A gym's press support hangs by two 50 x 50 x 2 mm tubes on a 25.35 mm steel shaft, and this part ties the shaft to one tube so that all turning happens in the bearing between them. Measured along the shaft from the machine's middle, the tube spans 32.5 to 82.5 mm, the shaft ends at 89 mm, and the fixed bearing's 48 mm rim reaches 32 mm. The load is up to 1.9 kN across the shaft. A key can reach the shaft only down the tube's open top. The shaft must pull out for service. 4,000 a year, two per machine.

The 2 mm tube walls can carry the load but can't hold a thread, so a boss is welded through the tube. It is turned from S235, 36 mm outside with a bore that ends up at 25.4 mm. The 5.3 mm wall takes an M5 set screw, which faces up the tube where the key reaches it.

It is 56 mm long. The inner end sits flush with the tube, because the bearing rim is only 0.5 mm away and a weld bead there would rub. The outer end stands 6 mm proud, which gives the fillet weld a corner to lie in and still stops short of the shaft's end.

Welding pulls the bores out of line, so they are turned to only 25 mm, and both bosses are reamed together to 25.4 mm afterwards.

CAD program (CadQuery, mm):

```python
"""Support boss, with its bore as reamed.

The origin is the boss's middle, 60.5 mm from the machine's middle;
z runs along the shaft and x points up the tube.
"""

import cadquery as cq

SHAFT = 25.4
BOSS = 36
SET_SCREW = 5
SUPPORT_BOSS = 56

d = BOSS
bore = SHAFT
length = SUPPORT_BOSS
screw = SET_SCREW

result = (
    cq.Workplane("XY")
    .circle(d / 2)
    .circle(bore / 2)
    .extrude(length / 2, both=True)
    .edges("%CIRCLE")
    .chamfer(0.4)
    .cut(cq.Workplane("YZ").circle(screw / 2).extrude(d))
)
```
